We need a backing plate for the holders on an air-driven training glove. Each holder stands on 2 mm neoprene, at least 25 mm wide, and is sewn down with 0.5 mm thread through four holes. They lie at x = ±5.25 and y = ±5.2 mm from the plate's centre, x running along the finger. The air muscle tries to tip the holder, so either pair of holes across the finger can pull with 12 N a hole. The neoprene alone would give way.

The plate lies under the neoprene, close over a finger or the back of the hand, with a soft cover glued to its underside. It sees sweat, and must not cut thread, cloth or cover. Keep it thin. 200,000 a year.

The plate must spread four stitches over soft cloth and add little height above the finger. Aluminium 5052-H32 stands sweat and is stiff at 0.8 mm. At 200,000 a year it is pierced and blanked from strip in one follow-on die.

It measures 16 x 14 mm, which leaves 2.2 mm of metal beyond the holes along the finger and 1.2 mm across it. Taken as a cantilever from its middle, 24 N x 5.25 mm on a section of 14 x 0.8 mm gives 84 MPa, well under the alloy's yield of about 190 MPa.

The four holes are 1.1 mm. A hand needle of 0.9 mm passes, and so does the 0.5 mm thread where it lies doubled behind the eye, 1.0 mm wide. A machine needle for this thread is about 1.6 mm or thicker and would strike the plate, so the holders are sewn on by hand. Corners have a 2 mm radius. The blanks are tumbled, because a sheared edge would saw through the thread and mark the cover.

The part in build123d (millimetres):

```python
"""Stiffener. Origin in the middle of its top."""

from build123d import *

STITCH_D = 1.1
HOLDER_STITCHES = (10.5, 10.4)
STITCH_X = -0.3
STIFFENER, STIFFENER_R = (16, 14, 0.8), 2  # each holder's stitches go through this plate under the neoprene


def make_patch(size, radius):
    """A flat piece with round corners; its top is z = 0."""
    with BuildPart() as patch:
        with BuildSketch():
            RectangleRounded(*size[:2], radius)
        extrude(amount=-size[2])
    return patch.part


def holder_holes(middle=STITCH_X):
    return [(middle + a * HOLDER_STITCHES[0] / 2, b * HOLDER_STITCHES[1] / 2) for a in (-1, 1) for b in (-1, 1)]


plate = make_patch(STIFFENER, STIFFENER_R)
with BuildPart() as stiffener:
    add(plate)
    with Locations(*holder_holes(0)):
        Cylinder(STITCH_D / 2, 4 * STIFFENER[2], mode=Mode.SUBTRACT)

result = stiffener.part
```
